A dicing saw cuts wafers with a thin hub blade on a spindle that turns at 40,000 rpm. We need the part that clamps the blade on its mount. Distances count forward from the mount's blade seat.
- The blade's hub is 34 mm across and 5 mm thick, with a 19.05 mm bore. Its front face takes the clamping.
- The mount has a male thread M16 x 1, left-hand, full from 6.7 to 11.3 mm.
- From 12 mm on, a 13 mm hexagon on the mount takes the socket that holds the shaft. It must stay free.
- A water tube passes 20 mm below the axis.
- Seen from the front, the blade turns clockwise. The motor gives 0.3 N m at most.
- Operators change blades from the front with hand tools.
- Water and silicon slurry reach everything here.
- 100 a year.

At 40,000 rpm the clamp has to be small and balanced, so it is a plain round nut, turned from stainless 304 because it lives in water.

It is 28 mm across. That gives about 4 mm of seat on the hub outside the 19.05 bore and stays 6 mm clear of the water tube. The rim runs at 59 m/s, so the hoop stress is about 7,900 × 59² = 27 MPa, which is low for this steel. At 7 mm long it fills the space between the hub's face and the hexagon.

The cut drags a clockwise blade anticlockwise, and on a left-hand thread that tightens the nut. With a friction of 0.15 at 11.6 mm mean radius, 0.3 N m needs 0.3 / (0.15 × 0.0116) = 172 N of clamping.

Two holes, 2.5 mm wide and 4 deep, take a pin spanner. They lie opposite each other on a 22 mm circle, so they don't upset the balance.

CAD program (CadQuery, mm):

```python
"""Blade nut. The blade turns clockwise as the operator sees it, so the nut's thread is left-handed: the cut tightens it."""

import math
import cadquery as cq

DRILL_POINT = 118
HUB_THICK = 5
MOUNT_THREAD = 16
MOUNT_END = 12


def point(d):
    return d / 2 / math.tan(math.radians(DRILL_POINT / 2))


def blind(spot, d, depth):
    """A hole along X that ends in the drill's point."""
    return (
        cq.Workplane("XY", origin=spot)
        .polyline([(0, 0), (0, d / 2), (-depth, d / 2), (-depth - point(d), 0)])
        .close()
        .revolve(360, (0, 0), (1, 0))
    )


nut = (
    cq.Workplane("YZ", origin=(HUB_THICK, 0, 0))
    .circle(14)
    .circle(MOUNT_THREAD / 2)
    .extrude(MOUNT_END - HUB_THICK)
)
nut = nut.faces("<X").edges(cq.selectors.RadiusNthSelector(-1)).chamfer(0.3)
nut = nut.faces(">X").edges(cq.selectors.RadiusNthSelector(-1)).chamfer(0.5)

pin_hole = blind((MOUNT_END, 11, 0), 2.5, 4)  # for the pin spanner
nut = nut.cut(pin_hole).cut(pin_hole.mirror("XZ"))

result = nut
```
